A ceiling speaker is held by four arms that swing out above the board and are drawn down by screws. Design the arm, which is also the nut. We need 80,000 a year.

Measure from the screw's axis and the ceiling's lower face. The screw is M5 x 0.8, thread-forming, and its thread drag (about 0.1 N m) must swing the arm. The arm runs in a slot 10 mm wide, with a backing rib at least 4.65 mm behind the axis. Raised, it stops under a face at height 64.5 with its grip at 43. Lowered, its grip is at 4, where it lands on a collar 16.5 high whose wall lies 5 to 7.5 mm out; a deck lies at height 12.5. The hole's edge is 9.5 mm out: grip at least 10 mm beyond it. Parked, the arm turns 116° from outward, toward a flat wall 19 mm inward of the axis. Clamp force is 200 N, in a dry indoor void.

The arm has to bridge the collar and still reach a 4 mm board, so it is a hook: its foot lies 12.5 mm below the arm's underside. The toe reaches 30.5 mm, 21 mm past the hole's edge, and still clears the wall by about 1.6 mm when folded.

I mould it in 30% glass-filled nylon, which is tough enough to take a formed thread. The body is 9 mm thick, 0.5 mm clear of the slot a side, and cored from one side to even 3 mm walls. With 200 N at the toe, the cored arm sees 200 x 22.5 / 118 mm³ = 38 MPa. The barrel sees more: beside the pilot its side walls take 200 x 30.5 / 87 mm³ = 70 MPa. This nylon breaks at about 110 MPa once it has taken up room moisture, so the arm holds, and the load eases as the nylon creeps. The foot's flat, about 14 x 9 mm, presses the board with 1.6 MPa.

The barrel is 11.5 mm long, with a parallel 4.45 mm pilot and a lead-in. The screw forms a tight thread there, and its drag turns the arm. A side pin in the mould makes the pilot.

The model, in OpenSCAD:

```openscad
// Dog. The clamp arm, pointing along +x; z = 0 is its barrel's front.

$fn = 96;
eps = 0.01;

DRAFT = 1;
CLAMP_PILOT = 4.45;
LEAD_IN = 0.5;
DOG_T = 9;
DOG_WALL = 3;
BARREL_L = 11.5;
NOSE_D = 8;
POCKET_X = 8;
ARM_FRONT = 2.5;
LEG_IN = 15;
LEG_OUT = 26;
KNEE = 6.5;
FOOT_Z = -10;
TOE_X = 30.5;
TOE_T = 1.5;
TOE_H = 6;

// Outlines are counterclockwise lists of [[x, z], corner radius].
side = [
    [[0, ARM_FRONT], 0],
    [[LEG_IN, ARM_FRONT], 1.5],
    [[LEG_IN, FOOT_Z], 1.5],
    [[TOE_X, FOOT_Z], 0],
    [[TOE_X, FOOT_Z + TOE_T], 0],
    [[LEG_OUT, FOOT_Z + TOE_H], 0],
    [[LEG_OUT, BARREL_L - KNEE], 5],
    [[LEG_OUT - KNEE, BARREL_L], 5],
    [[0, BARREL_L], 0]
];

// cored from the side that faces the flat wall when parked, one wall thickness inside the outline
miter = DOG_WALL * tan(22.5); // shift of a 45 degree corner along its wall
inner_root = [LEG_IN + DOG_WALL, ARM_FRONT + DOG_WALL];
inner_toe = [LEG_OUT - DOG_WALL, FOOT_Z + TOE_H - miter];
core = [
    [[POCKET_X, ARM_FRONT + DOG_WALL], DOG_WALL / 3],
    [inner_root, 1.5 + DOG_WALL],
    [[LEG_IN + DOG_WALL, FOOT_Z + DOG_WALL], 0],
    [[LEG_OUT - 2 * DOG_WALL + TOE_H - miter, FOOT_Z + DOG_WALL], 0],
    [inner_toe, DOG_WALL],
    [[LEG_OUT - DOG_WALL, BARREL_L - KNEE - miter], 5 - DOG_WALL],
    [[LEG_OUT - KNEE - miter, BARREL_L - DOG_WALL], 5 - DOG_WALL],
    [[POCKET_X, BARREL_L - DOG_WALL], DOG_WALL / 3]
];

// Unit normal on the left of the line from a to b.
function left_normal(a, b) = let (v = b - a) [-v.y, v.x] / norm(v);

// Points of the corner at b, between a and c, with its walls moved inwards.
function corner(a, b, c, r, inset) =
    let (
        m = left_normal(a, b),
        n = left_normal(b, c),
        bisector = (m + n) / (1 + m * n),
        turn = atan2(cross(m, n), m * n),
        start = atan2(m.y, m.x),
        steps = max(1, round($fn * abs(turn) / 360)),
        q = sign(turn) * r
    )
    r == 0
        ? [b + inset * bisector]
        : [for (i = [0 : steps])
              let (t = start + turn * i / steps)
              b + q * bisector - (q - inset) * [cos(t), sin(t)]];

function profile(corners, inset) =
    let (n = len(corners))
    [for (i = [0 : n - 1])
        each corner(corners[(i + n - 1) % n][0], corners[i][0],
                    corners[(i + 1) % n][0], corners[i][1], inset)];

// Outline drawn through the given heights, narrowing by DRAFT away from z = 0.
module drafted(corners, levels) {
    rings = [for (z = levels)
        [for (p = profile(corners, abs(z) * tan(DRAFT))) [p.x, p.y, z]]];
    n = len(rings[0]);
    top = (len(levels) - 1) * n;
    polyhedron(
        points = [for (ring = rings) each ring],
        faces = [
            [for (i = [0 : n - 1]) i],
            [for (i = [n - 1 : -1 : 0]) top + i],
            for (k = [0 : n : top - 1], i = [0 : n - 1])
                let (j = (i + 1) % n)
                each [[k + i, k + n + i, k + n + j], [k + i, k + n + j, k + j]]
        ],
        convexity = 6
    );
}

// The hole in which a clamp screw forms its own thread, with a lead-in at z = 0.
module pilot(depth) {
    r = CLAMP_PILOT / 2;
    rotate_extrude()
        polygon([[0, -eps], [r + LEAD_IN + eps, -eps], [r, LEAD_IN], [r, depth], [0, depth]]);
}

module barrel() {
    translate([0, 0, ARM_FRONT])
        cylinder(d = DOG_T, h = BARREL_L - ARM_FRONT);
}

module nose() {
    cylinder(d = NOSE_D, h = ARM_FRONT + eps);
}

module pocket() {
    translate([0, -DOG_T / 2, 0])
        rotate([90, 0, 0])
            drafted(core, [DOG_WALL - DOG_T, 0, eps]);
}

module dog() {
    difference() {
        union() {
            rotate([90, 0, 0])
                drafted(side, [-DOG_T / 2, 0, DOG_T / 2]);
            barrel();
            nose();
        }
        pocket();
        pilot(BARREL_L + eps); // the formed thread drags the dog round
    }
}

dog();
```
